This block chills a sample tube to -15 °C. Datum: the well's axis at the block's top face, z upward.

The tube is 8 mm across up to z -4 and widens from there to 10.1 mm at z 0; its foot rests at z -33 on a sprung plunger that rises 12 mm and must then stop. The plunger has a 7 mm shank and a 9.6 mm flange, whose top is at z -45 with the tube down. Glycol and water enter from below through an M12 x 1 fitting with a 7 mm thread and a face seal 15.8 mm across. They leave through an M6 fitting at the front, z -6.

On top sits a mouthpiece with a 14 x 1.5 mm O-ring, held by M3 screws at y ±18. A 30 x 30 mm cooling module lies against the rear, centred at z -20. Two M3 screws in 4 mm insulating bushes pass through the block at y ±18, z -20 and clamp it with 300 N each. A 3 mm temperature sensor goes in from the front, near the sample. The lower fitting seats at z -74. We need 800 a year.

Heat has to flow quickly from tube to module, and little metal should need cooling. Aluminium 6061 conducts well and machines cleanly, so the block is milled from plate, 20 mm thick.

It is a T. The head, 46 x 38 mm, backs the whole module and holds the clamp screws. Below it only an 18 mm wide stem goes down to the fitting, enough for the 15.8 mm seal.

The well is 8.4 mm, which leaves a 0.2 mm film of fluid round the tube, and 5.8 mm of metal separates it from the module. Its top 4 mm are opened to 12.5 mm, where the tube widens. From below it is bored to 10 mm up to z -33. The step there stops the plunger's flange after its 12 mm rise.

The sensor's hole is at z -31, beside the sample and 3 mm from the well. The O-ring sits in a recess 1.15 mm deep, which squeezes its 1.5 mm cord by 23%. The clamp holes are 4.1 mm for the bushes.

The model, in build123d:

```python
"""Cold block."""

from collections import namedtuple
from math import radians, tan
from build123d import *

X = Vector(1, 0, 0)
Z = Vector(0, 0, 1)
CUT = Mode.SUBTRACT
PITCH = {3: 0.5, 4: 0.7, 5: 0.8, 6: 1, 12: 1}
Bore = namedtuple("Bore", "kind d depth way places through", defaults=[False])  # kind: drill, flat, ream or tap


def pair(half):
    return -half, half


BLOCK_H = 74
BLOCK_T = 20
BLOCK_HALF = 23
BLOCK_ARM = 38
BLOCK_STEM = 9
PELTIER_Z = -20
CLAMP_YS = pair(18)
CLAMP_BUSH_D = 4
OVERFLOW_Z = -6
SENSOR_AT = (-9, -31)
SHOULDER_Z = -33
GLAND = 1.15
BLOCK_HOLES = [Bore("drill", 12.5, 4, -Z, [(0, 0, 0)]),
               Bore("drill", 8.4, -SHOULDER_Z, -Z, [(0, 0, 0)], True),
               Bore("flat", 17.2, GLAND, -Z, [(0, 0, 0)]),
               Bore("tap", 3, 8, -Z, [(0, y, 0) for y in CLAMP_YS]),
               Bore("tap", 12, 9, Z, [(0, 0, -BLOCK_H)]),
               Bore("flat", 10, BLOCK_H + SHOULDER_Z, Z, [(0, 0, -BLOCK_H)]),
               Bore("drill", CLAMP_BUSH_D + 0.1, BLOCK_T, X, [(-BLOCK_T / 2, y, PELTIER_Z) for y in CLAMP_YS], True),
               Bore("drill", 3.1, 12, X, [(-BLOCK_T / 2, *SENSOR_AT)]),
               Bore("tap", 6, 7, X, [(-BLOCK_T / 2, 0, OVERFLOW_Z)], True)]


def aim(point, way):
    return Plane(point, z_dir=way).location


def outline(points, plane):
    """A polygon; a third number rounds that corner."""
    with BuildSketch(plane) as sketch:
        Polygon(*[p[:2] for p in points], align=None)
        for p in points:
            if len(p) == 3:
                fillet(sketch.vertices().sort_by_distance((*p[:2], 0))[0], p[2])
    return sketch.sketch


def prism(points, zs, plane=Plane.XY, mode=Mode.ADD):
    extrude(outline(points, plane.offset(zs[0])), zs[1] - zs[0], dir=plane.z_dir, mode=mode)


def turned(points, mode=Mode.ADD):
    revolve(outline(points, Plane.XZ), Axis.Z, mode=mode)


def drill(bores):
    for b in bores:
        steps = [(b.d / 2, 0), (b.d / 2, b.depth)]
        if b.kind == "tap" and not b.through:
            steps += [((b.d - PITCH[b.d]) / 2, b.depth + n * PITCH[b.d]) for n in (0, 3)]
        point = 0 if b.through or b.kind == "flat" else steps[-1][0] * tan(radians(31))
        with BuildPart() as tool:
            turned([(0, 0), *steps, (0, steps[-1][1] + point)])
        add([aim(p, b.way) * tool.part for p in b.places], mode=CUT)


def block_outline():
    """The T of the cold block in y, z."""
    half = [(BLOCK_STEM, -BLOCK_H), (BLOCK_STEM, -BLOCK_ARM, 6), (BLOCK_HALF, -BLOCK_ARM), (BLOCK_HALF, 0)]
    return half + [(-p[0], *p[1:]) for p in half[::-1]]


with BuildPart() as p:
    prism(block_outline(), pair(BLOCK_T / 2), Plane.YZ)
    drill(BLOCK_HOLES)

result = p.part
```
